- A bracket that props the overhanging edge of a lifting platform.
- The platform is 5 mm steel sheet. It overhangs an upright side plate by 145 mm, and the two meet at a right angle. The bracket sits in that corner, below the sheet, and is welded to both.
- Over the most loaded brackets, a thick tool plate on top of the sheet reaches 55 mm outward from the side plate's outer face.
- Load: with the 200 kg payload off centre, up to 500 N on one bracket, at the tool plate's edge.
- A weld already runs along the corner and must not be fouled.
- Eight per vehicle, so 24 a year. Rain and tunnel drips.

500 N at 55 mm makes 27.5 N m at the side plate. A flat piece 8 thick and 48 deep, less its cut corner, has 40 mm of weld height there and a modulus of 2,130 mm³: 13 MPa. It is far from its limit, and the depth mostly gives the sheet stiffness.

It reaches out 70 mm, 15 past the tool plate's edge, so the load comes down on the rib and not on bare sheet beyond it.

The inner corner is cut off by 8 mm to pass over the weld already there. The outer lower corner is rounded to 8, as people reach under the platform's edge.

It is laser-cut from S355 plate, like the parts it joins. A flat shape without a bend fits either side of the platform, so one drawing covers all eight.

The model, in FreeCAD:

```python
"""Platform rib."""

import math

import FreeCAD as App
import Part
from FreeCAD import Vector

RIB = (70, 48, 8)

radius = 8
mid = radius * math.sqrt(0.5)

start = Vector(RIB[0] - radius, -RIB[1], 0)
middle = Vector(RIB[0] - radius + mid, -RIB[1] + radius - mid, 0)
end = Vector(RIB[0], -RIB[1] + radius, 0)

outline = Part.Wire([
    Part.LineSegment(Vector(0, -8, 0), Vector(0, -RIB[1], 0)).toShape(),
    Part.LineSegment(Vector(0, -RIB[1], 0), start).toShape(),
    Part.Arc(start, middle, end).toShape(),
    Part.LineSegment(end, Vector(RIB[0], 0, 0)).toShape(),
    Part.LineSegment(Vector(RIB[0], 0, 0), Vector(8, 0, 0)).toShape(),
    Part.LineSegment(Vector(8, 0, 0), Vector(0, -8, 0)).toShape(),
])
rib = Part.Face(outline).extrude(Vector(0, 0, RIB[2]))

result = rib
Part.show(result)
```
